Four of these carry a camera drone on the ground, so 1,200 are needed a year, and damage must show as a visible bend. Measured outward from the aircraft's centre and up from the floor, the leg lies flat against the side of an arm; it hooks onto two body-plate tabs, 7 mm long and 3 mm thick, which reach from 69.5 to 76.5 mm out at heights of 66 to 69 and 77 to 80 mm, and is drawn to a clamp on the arm's far side by M3 screws at (82, 84.5) and (70.5, 59.5). A soft foot, centred under the 15 mm wide arm, is fixed to it by M3 screws at (88, 41) and (90, 19) and brings 280 N upward at 93 mm out in a hard landing, while propeller tips sweep in to 98.5 mm.

The floor pushes up about 20 mm outside the tabs, so each hard landing bends the leg edgewise by 280 × 20 = 5,600 N mm. The floor also pushes under the arm's middle, 7.5 + 1.5 = 9 mm beside the middle of the leg's thickness, and so bends the leg flatwise by 280 × 9 = 2,520 N mm. This is the harder on it: 46 mm up, the windows leave about 9.3 mm of width, and 2,520 / (9.3 × 3² / 6) is about 180 MPa. Edgewise bending and thrust add about 30 MPa there, and the windows' corners raise the sum. I estimate 300 to 390 MPa at the worst corners, still to be tested. 6061-T6 yields at about 275 MPa, so the leg is 7075-T6, at about 500, which also bends visibly before it breaks.

It is routed from 3 mm sheet. The slots are 7.3 × 3.5 mm, which gives the tabs a little play, and their corners are drilled out at 2 mm so that a square tab seats. The shank leans outward from the head to the foot and narrows from about 15 mm at the upper foot screw to under 9 mm at its end. Four windows lighten it, with corners of 1.1 mm radius. Its outer edge stays 4 mm clear of the propellers' sweep.

The part in CadQuery (millimetres):

```python
"""Leg."""

import math
import cadquery as cq

PLATE = 3
ARM_T = 8
Z_BOTTOM = 66
Z_ARM = Z_BOTTOM + PLATE
Z_MIDDLE = Z_ARM + ARM_T
M3_CLEAR = 3.2
CUTTER_R = 1.1  # smallest inside corner of a routed plate
TAB_U = (69.5, 76.5)
LEG_POSTS = [(82, 84.5), (70.5, 59.5)]  # the motor leads pass between each of them and the plate beside it
FOOT_SCREWS = [(88, 41), (90, 19)]
LEG_RELIEF_D, SLOT_PLAY = 2, (0.3, 0.5)
LEG_HEAD = [(81.5, 72, 4), (87, 78.5, 5), (87, 87, 6), (80, 93.5, 6), (63, 85.5, 2), (63, 64, 6)]
LEG_SHANK = [(65.5, 57.5, 4), (69, 53.5, 2), (69, 50, 2), (78, 41, 5), (86, 14, 3), (94.5, 14, 3), (92.5, 44, 4), (81.5, 56, 3)]
LEG_WINDOWS = [[(74.5, 46.5), (79, 43.5), (77.5, 52)], [(82.5, 41), (86, 45), (83, 50), (80, 45.5)],
               [(83, 32), (88, 37), (81.3, 39.5)], [(88.5, 23.5), (91.5, 29), (88.5, 33.5), (85.3, 29.5)]]


def outline(nodes):
    """A closed wire through nodes that run anticlockwise: corners (x, y, fillet radius)."""
    corners = [cq.Vector(x, y) for x, y, _ in nodes]
    path = cq.Workplane("XY")
    for k, (corner, node) in enumerate(zip(corners, nodes)):
        a = (corner - corners[k - 1]).normalized()
        b = (corners[(k + 1) % len(nodes)] - corner).normalized()
        r, half = node[2], a.getAngle(b) / 2
        reach, sag = r * math.tan(half), r / math.cos(half) - r
        start, middle, end = corner - a * reach, corner + (b - a).normalized() * sag, corner + b * reach
        path = path.lineTo(start.x, start.y) if k else path.moveTo(start.x, start.y)
        path = path.threePointArc(middle.toTuple()[:2], end.toTuple()[:2])
    return path.close()


def window(corners, r=CUTTER_R):
    return outline([(*c, r) for c in corners])


SLOT_SIZE = (TAB_U[1] - TAB_U[0] + SLOT_PLAY[0], PLATE + SLOT_PLAY[1])
LEG_SLOTS = [(sum(TAB_U) / 2, z + PLATE / 2) for z in (Z_BOTTOM, Z_MIDDLE)]

long = True

plate = outline(LEG_HEAD + (LEG_SHANK if long else [(67, 55, 4), (75, 55, 4), (81.5, 62, 4)])).extrude(PLATE)
for corners in LEG_WINDOWS if long else []:
    plate = plate.cut(window(corners).extrude(PLATE))

result = (
    plate.faces(">Z").workplane(origin=(0, 0, 0))
    .pushPoints(LEG_SLOTS).rect(*SLOT_SIZE).cutThruAll()
    .pushPoints(LEG_SLOTS).rect(*SLOT_SIZE, forConstruction=True).vertices().hole(LEG_RELIEF_D)
    .pushPoints(LEG_POSTS + (FOOT_SCREWS if long else [])).hole(M3_CLEAR)
)
```
